- Body of a mower's flail rotor, 3,000 rpm.
- Datum: the rotor's axis at mid-length.
- Each end takes a steel disc, 80 mm in diameter and 20 mm thick, with its outer face 414 mm from the middle. The discs carry the shaft stubs; the bearings are about 945 mm apart.
- Bolt heads in the housing limit the length to 436 mm each way.
- 16 flail pairs hang on pins 73 mm from the axis, between lugs welded to this part. The flails' eyes sweep 16 mm round each pin.
- Each pair pulls outward with 3.2 kN. The set is balanced, but one flail may break off, which leaves 1.6 kN unbalanced. Torque is 25 N m at peak.
- Flails, lugs and bolts add about 8 kg.
- Stones, wet grass. One per machine, 60 a year.

The rotor must stay straight and run well below its first bending frequency. A tube gives the most stiffness for its weight, and standard 88.9 x 5 mm in S355 welds well to the lugs. Its radius of 44 mm leaves 12 mm under the flails' eyes, so that they swing freely.

If a flail breaks off at mid-length, 1.6 kN bends the tube with 1,600 x 0.945 / 4 = 378 N m. The modulus is 26,200 mm³, so the stress is 14 MPa. Stiffness counts for more: with about 20 kg per metre the first bending frequency comes to some 190 Hz, a little less with the thinner stubs, against 50 Hz of rotation.

It is sawn to 840 mm and faced. Both ends are bored to 80 mm, 26 mm deep, which trues up the raw tube and seats the discs square. The discs sit 6 mm inside the ends, which leaves a sheltered corner for the weld.

The model, in build123d:

```python
"""Rotor tube. Bored at both ends for the discs. Its axis is z, with one end at z = 0; the brief's datum, mid-length, is at z = 420."""

from build123d import *

TUBE_D = 88.9
TUBE_WALL = 5
TUBE_Y = 420
ROTOR_DISC_D, ROTOR_DISC_T, DISC_SINK = 80, 20, 6


def half_section(outside, inside=(), edge=0.5):
    """The half section of a turned piece along z: steps of (diameter, length) from z = 0. Its standing edges are chamfered."""
    def steps(rows):
        z, points = 0, []
        for d, length in rows:
            points += [Vector(d / 2, 0, z), Vector(d / 2, 0, z := z + length)]
        return points
    outer = steps(outside)
    ring, points = outer + steps(inside or [(0, outer[-1].Z)])[::-1], []
    for a, p, b in zip(ring[-1:] + ring, ring, ring[1:] + ring[:1]):
        broken = p.X > 0 and (p - a).cross(b - p).Y < 0 and min((p - a).length, (b - p).length) > 2 * edge
        points += [p + (a - p).normalized() * edge, p + (b - p).normalized() * edge] if broken and edge else [p]
    return Face(Wire.make_polygon(points))


seat = (ROTOR_DISC_D, ROTOR_DISC_T + DISC_SINK)
with BuildPart() as tube:
    revolve(half_section([(TUBE_D, 2 * TUBE_Y)], [seat, (TUBE_D - 2 * TUBE_WALL, 2 * (TUBE_Y - seat[1])), seat]), Axis.Z)

result = tube.part
```
